In a scissor lift, a left and a right arm must move as one, or the platform leans under an off-centre load. This part ties a pair of arms together.

- The arms are 25 mm steel plates with 410 mm between their inner faces. The tie must join both without play.
- The platform carries 1,000 kg, which may be shifted up to 176 mm sideways off centre: 1,727 N m, or 4.2 kN up on one arm and down on the other. The arms are 920 mm between end pivots, so allow 3.9 kN m of twist in the tie.
- Stiffness matters more than strength: aim for under 0.2° between the arms.
- Room between neighbouring machinery: 168 mm along the arms, 84 mm across them.
- 160 a year, indoors.

Twist calls for a closed section that encloses as much area as the room allows. A standard 160 x 80 box with 8 mm walls nearly fills it, in S355, sawn square to 410 and welded all round to both arms.

Its wall centreline encloses 152 x 72 = 10,944 mm², which gives a torsion constant of about 8.6 million mm⁴. Under 3.9 kN m it twists 3.9e6 x 410/(80,000 x 8.6e6) = 0.0023 rad, or 0.13°. The shear stress is only 22 MPa.

A round tube of 48.3 x 8 would be simpler to fit, but it is twenty times softer and would let the arms part by about 2.7°.

The tube has no holes of its own, so nothing interrupts the shear flow around the section.

CAD program (FreeCAD, mm):

```python
"""Torque tube."""

import FreeCAD as App
import Part
from FreeCAD import Vector

INNER_X = 205
INNER_TUBES = {"Torque tube": ((160, 80, 8, 16), (280, 26)), "Inner tube": ((80, 80, 8, 16), (800, -6))}  # section, place on the arm


def both(half, middle=0):
    return (middle - half, middle + half)


def rounded_bar(wide, high, corner, ends):
    length = ends[1] - ends[0]
    bar = Part.makeBox(length, wide, high, Vector(ends[0], -wide / 2, -high / 2))
    return bar.makeFillet(corner, [e for e in bar.Edges if e.BoundBox.XLength > length / 2])


def box_section(section, ends):
    wide, high, wall, corner = section
    outside = rounded_bar(wide, high, corner, ends)
    inside = rounded_bar(wide - 2 * wall, high - 2 * wall, corner - wall, ends)
    return outside.cut(inside)


name = "Torque tube"

result = box_section(INNER_TUBES[name][0], both(INNER_X))
Part.show(result)
```
